A robot's wrist housing has a shallow room in each cheek, one with a belt drive and one with coiled leads. Each needs a lid that a fitter can take off. The datum is the bend axis on the cheek's face: x toward the tool, z outward.

- Cheek: a flat rim of 45 to 48.5 mm radius round the bend axis, running back on both sides and round the rear end, whose outline is centred at x −145.
- M4 threads at (−181, 0) and (−62, ±38), on both cheeks.
- Belt side: a pulley of 24.2 mm radius at the origin, up to z 15; another of 21 mm radius at x −130, up to z 13, with its shaft's end at z 14.
- Lead side: a coil of 44.5 mm radius round the origin, up to z 6.5.
- The arc burns a few hundred millimetres away, so expect spatter and knocks.
- 3,000 a year, one for each cheek.

Both cheeks have the same rim and threads, and the threads lie symmetrically about the arm's line. So one symmetrical cover fits either side, and a single mould makes all 3,000. Flame-retardant ABS is chosen because of the spatter; how long it lasts so near the arc is to be tested.

The outline is a long oval of 48.5 mm radius with a 2.5 mm wall. The wall therefore stands between 46 and 48.5 mm, on the cheek's rim, and clears the coil. The cover is 19 mm high, which leaves 16.5 mm inside and at least 1.5 mm over the tallest pulley. Its top edge is rounded by 12 mm, so there is no sharp corner to catch on the work. The face carries a raised field 1 mm high.

Three M4 × 10 screws sit in wells with a 3 mm floor, and reach 7 mm into the cheek. The wells' roots are rounded by 0.8 mm where they meet the roof.

CAD program (build123d, mm):

```python
"""Side cover."""

import functools
import math
from typing import NamedTuple
from build123d import *

Z = Vector(0, 0, 1)
CUT = Mode.SUBTRACT
PITCH = {3: 0.5, 4: 0.7, 5: 0.8, 6: 1.0, 8: 1.25, 10: 1.5, 12: 1.75, 16: 2.0}
CLEARANCE = {3: 3.4, 4: 4.5, 5: 5.5, 6: 6.6, 8: 9, 10: 11, 12: 13.5, 16: 18}
COUNTERBORE = {3: 6.5, 4: 8, 5: 10, 6: 11, 8: 15, 10: 18, 12: 20, 16: 33}
WASHER = {5: (5.3, 10, 1), 6: (6.4, 12, 1.6), 8: (8.4, 16, 1.6), 10: (10.5, 20, 2)}  # ISO 7089: bore, diameter, thickness; this cover's screws have none


class Screws(NamedTuple):
    """A set of screws. The plane is the face where the thread begins, with z toward the heads."""
    joint: Plane
    spots: list
    size: int
    grip: float
    length: float
    through: float = 0  # the wall, where the holes are not blind
    washer: bool = False  # it is part of the grip

    @property
    def seat(self):
        return self.grip - (WASHER[self.size][2] if self.washer else 0)

    @property
    def counterbore(self):
        return WASHER[self.size][1] + 1 if self.washer else COUNTERBORE[self.size]

    def on_washers(self, washer=True):
        return self._replace(grip=self.grip + WASHER[self.size][2], washer=True) if washer else self

    @property
    def thread(self):
        return math.ceil(self.length - self.grip + 1.5 * PITCH[self.size] + 0.3)

    @property
    def drilled(self):
        return self.thread + 3 * PITCH[self.size]

    def moved(self, place):
        return self._replace(joint=Plane(place * self.joint.location))

    def places(self, height=0):
        return [self.joint.location * Pos(u, v, height) for u, v in self.spots]


WRIST_X = 650  # the bend axis; like FORK_BACK and the x of COVER_SPOTS, it is measured along the arm from the elbow's axis
FORK_BACK = 505
COVER_R, COVER_H, COVER_WALL, COVER_EDGE = 48.5, 19, 2.5, 12
COVER_WELL = (1.5, 0.8)  # the wall of its screws' wells, and the radius at their roots
COVER_FIELD = (21, -149, -15, 1)  # the raised field in its face: radius, its two centres, height
COVER_SPOTS = [(469, 0), (588, 38), (588, -38)]
COVER_SCREWS = Screws(Plane.XY, [(x - WRIST_X, z) for x, z in COVER_SPOTS], 4, 3, 10)


def turn(outline, at=Plane.XY, mode=Mode.ADD, rounds=0):
    """Revolves (radius, height) corners about the plane's z; rounds is a radius for all corners off the axis."""
    with BuildSketch(Plane(at.origin, at.x_dir, -at.y_dir)) as half:
        Polygon(*outline, align=None)
        if rounds:
            fillet([v for v in half.vertices() if v.X > 0.01], rounds)
    revolve(half.sketch, Axis(at.origin, at.z_dir), mode=mode)


def cut_at(outline, places):
    with BuildPart() as cutter:
        turn(outline)
    add([cutter.part.moved(p) for p in places], mode=CUT)


def clear(screws, sunk=0):
    """Clearance holes; sunk: counterbored from so far above the heads' seats."""
    r, wide, g = CLEARANCE[screws.size] / 2, screws.counterbore / 2, screws.seat
    cut_at([(0, 0), (r, 0), (r, g), *([(wide, g), (wide, g + sunk)] if sunk else []), (0, g + sunk)], screws.places())


def cup(outline, height, edge, wall=0):
    """The outside of a moulded cover that stands on z = 0, or with wall its inside."""
    with BuildPart() as p:
        with BuildSketch():
            add(outline)
            if wall:
                offset(amount=-wall)
        extrude(amount=height - wall, taper=2)
        fillet(p.edges().group_by(Axis.Z)[-1], edge - wall)
    return p.part


def screw_wells(screws, height, grow=0):
    """The wells in which a cover's screws sit, or with grow the walls round them."""
    r = COUNTERBORE[screws.size] / 2 + 0.5 + grow
    foot = 0 if grow else screws.grip
    return [Solid.make_cone(r, r + (height - foot) * math.tan(math.radians(1)), height - foot, Plane((u, v, foot))) for u, v in screws.spots]


def cover(outline, height, edge, wall, screws, well, root=0):
    """A moulded cover's outside and the room inside it; well is the wall round each screw, and root the radius where it meets the roof."""
    outside, hollow = cup(outline, height, edge).cut(*screw_wells(screws, height + 1)), cup(outline, height, edge, wall)
    with BuildPart() as room:
        add(hollow)
        add(screw_wells(screws, height + 1, well), mode=CUT)
        if root:
            fillet(room.edges(Select.NEW).filter_by(lambda e: e.bounding_box().min.Z > screws.grip), root)
    return outside, room.part


def stadium(r, back=FORK_BACK, front=WRIST_X):
    with BuildSketch() as s:
        with Locations(((back + front) / 2, 0)):
            SlotCenterToCenter(front - back, 2 * r)
    return s.face()


@functools.cache
def side_cover_forms():
    forms, (r, back, front, height) = cover(stadium(COVER_R, FORK_BACK - WRIST_X, 0), COVER_H, COVER_EDGE, COVER_WALL, COVER_SCREWS, *COVER_WELL), COVER_FIELD
    return [form.fuse(Solid.extrude_taper(Pos(0, 0, COVER_H - wall) * stadium(r - wall / 2, back, front), Z * height, 30)) for form, wall in zip(forms, (0, COVER_WALL))]


outside, room = side_cover_forms()
with BuildPart() as p:
    add(outside)
    add(room, mode=CUT)
    clear(COVER_SCREWS)

result = p.part
```
